Knee braces on a gantry's frame must come off for transport, so each ends in a bolted plate against its column; that plate is the part wanted. It lies on an upright pad, 310 mm high and 120 wide, with four M10 threads at 125 mm above and below its centre and 47 mm to each side. A closed square tube of 70 mm is welded all round to its other face, centred, rising at 67.5° or 71° from level; one plate must suit both. The brace pushes or pulls with up to 40 kN along its length. Its far end is welded shut as well. Yearly need: 144.

At 71° the tube's cut end covers 70 / sin 19° = 215 mm of the plate, and at 67.5° it covers 183. The screws stand at 125 mm from the centre, 17 mm beyond the longer footprint, so one plate serves both braces and the heads stay clear of the weld.

Most of the force runs along the column: 40 kN x sin 71° = 38 kN, or 9.5 kN a screw. Even without friction that is about 163 MPa in an M10's 58 mm², which class 8.8 bears. The pull away from the column is at most 15 kN, on the brace at 67.5°.

I cut it by laser from 12 mm S235, to the pad's own outline of 310 x 120, with 11 mm clearance holes. A 20 mm hole in the middle opens into the tube. Without it, air heated by the last weld would have no way out.

The model, in CadQuery:

```python
"""Brace foot, drawn lying flat: x runs up the column, and z from the tube's side to the pad."""

import cadquery as cq

FLANGE_T = 12
BRACE_PLATE_W = 120
BRACE_FOOT_H = 310
BRACE_FOOT_BOLT = (125, 47)
CLEAR = {5: 5.5, 6: 6.6, 8: 9, 10: 11, 12: 13.5, 16: 17.5, 20: 22}


def corners(a, b, x=0, y=0):
    return [(x + i * a, y + j * b) for i in (-1, 1) for j in (-1, 1)]


VENT = (20, [(0, 0)])  # lets the air out of a tube that is welded shut
w = BRACE_FOOT_H
h = BRACE_PLATE_W
t = FLANGE_T
holes = [(CLEAR[10], corners(*BRACE_FOOT_BOLT)), VENT]
radius = 5

result = (
    cq.Workplane("XY")
    .rect(w, h)
    .extrude(t)
    .edges("|Z")
    .fillet(radius)
)
for d, points in holes:
    result = result.cut(cq.Workplane("XY").pushPoints(points).circle(d / 2).extrude(t))
```
